- Foot of a counter stand that holds up a small quadcopter frame.
- Carries one upright rod at its centre: 2.4 mm across, with a stepped lower end of 1.85 mm. Nothing may stand out below, as the foot sits on glass and painted shelves.
- The frame weighs about 55 g, with its middle some 64 mm above the shelf. Its farthest motor pads lie about 77 mm from the rod in plan, and people will touch them.
- At most 50 mm across; the lower, the better. The whole display must stay under 90 g.
- Indoors, dusted and handled.
- 1,000 a year, at low cost.

The foot has to keep a wide, light frame upright from a small footprint, so it needs weight low down. I take a plain disc of DC01 steel, 45 mm across and 1.5 mm thick. It weighs 18.7 g; aluminium would give about a third of that.

With rod and frame the display weighs roughly 76 g, or 0.75 N. A finger on the farthest pad acts 54 mm outside the rim, so the stand tips at about 0.75 × 22.5 / 54 = 0.3 N. That is a light touch, and I accept it for the small foot.

The disc is laser cut from sheet, which needs no tool. A 2.0 mm centre hole takes the rod's step with 0.15 mm of play, which riveting fills as it swells the step. From below it is countersunk at 90 degrees to 2.8 mm, so the rod's end can be riveted over and finish flush. Dark grey paint keeps rust off.

The model, in CadQuery:

```python
"""Stand base."""

import cadquery as cq

BASE_D, BASE_THICK = 45, 1.5
TENON_HOLE, TENON_HEAD = 2, 2.8

result = (
    cq.Workplane("XY")
    .circle(BASE_D / 2)
    .extrude(BASE_THICK)
    .faces("<Z")
    .workplane(origin=(0, 0, 0))
    .cskHole(TENON_HOLE, TENON_HEAD, 90)  # takes the rod's rivet head
)
```
